A hand-turned voltage selector hangs behind the front wall of a portable transformer. This part carries its shaft and holds the selector to the wall. Heights run along the shaft from the wall's inner face, outward positive.

- Shaft: 5.96 mm diameter, turned by hand through 270°. Clips on it face this part at -5.12 and +7.3 mm; end float may reach 0.2 mm.
- Wall: 0.91 mm steel with a 10.2 mm hole. Outside it go a 0.9 mm washer and a 3 mm high M10 x 0.75 nut.
- Selector lid: 1.52 mm steel with a 9.1 mm hole, front face at -3 mm, to be joined for good. Screw heads 2.4 mm high stand on it, facing the wall. Its own tab stops rotation.
- Load: at the end stops, up to 150 N sideways on the shaft, 17 mm behind the lid's rear face.
- Indoor use; 3,000 a year.

The part has to be a bearing, a spacer and a threaded fixing on one axis, so I turn it from bar, with bore, spigot and thread cut in one chucking.

The lid joint decides the material. A 9 mm spigot passes the lid and is riveted into a rim 10.5 mm across and 0.6 mm thick. C260 brass is ductile enough for that; leaded free-cutting brass may crack. The rim's end is also the rear clip's running face.

The 15.5 mm collar is 3 mm high, which leaves 0.6 mm between the screw heads and the wall. It covers both holes.

A relief, 8.9 mm across and 1.3 mm long, lets the threading tool run out. It ends inside the 1.81 mm of wall and washer, so the nut meets full thread.

The 6 mm bore is 12.3 mm long, to hold the overhung shaft straight. The side load puts 150 x 16.4 / 12.3 = 200 N on its front end, and 200 x 7.2 / 55 mm³ = 26 MPa of bending in the relief, low enough for brass to bear the nut's pull as well.

The model, in OpenSCAD:

```openscad
// Selector bush.

$fn = 96;

SHAFT_D = 6;
BUSH_D = 10;
BUSH_L = 7.2;
COLLAR_D = 15.5;
COLLAR_H = 3;
RELIEF_D = 8.9;
RELIEF_W = 1.3;
SPIGOT_D = 9;
RIM_D = 10.5;
RIM_H = 0.6;
LID_T = 1.52;
LID_Z = -COLLAR_H - LID_T;  // counts from the inside of the front wall
CHAMFER = 0.5;

RIM_STOCK = RIM_H * (pow(RIM_D, 2) - pow(SHAFT_D, 2)) / (pow(SPIGOT_D, 2) - pow(SHAFT_D, 2));
riveted = true;

rim = riveted ? [RIM_D, RIM_H] : [SPIGOT_D, RIM_STOCK];

// Height at the foot of step i.
function level(steps, i, start) =
    i == 0 ? start : level(steps, i - 1, start) + steps[i - 1][1];

// A round piece from [diameter, length] steps, upward from start,
// with its top outer edge chamfered.
module turned(steps, start = 0, bore = 0, chamfer = 0) {
    n = len(steps);
    top = level(steps, n, start);
    top_r = steps[n - 1][0] / 2;

    rotate_extrude()
        polygon(concat(
            [[bore / 2, start]],
            [for (i = [0 : n - 1], end = [0, 1])
                [steps[i][0] / 2,
                 level(steps, i + end, start) - (i == n - 1 ? end * chamfer : 0)]],
            [[top_r - chamfer, top], [bore / 2, top]]
        ));
}

turned(
    [
        rim,
        [SPIGOT_D, LID_T],
        [COLLAR_D, COLLAR_H],
        [RELIEF_D, RELIEF_W],
        [BUSH_D, BUSH_L - RELIEF_W]
    ],
    start = LID_Z - rim[1],
    bore = SHAFT_D,
    chamfer = CHAMFER
);
```
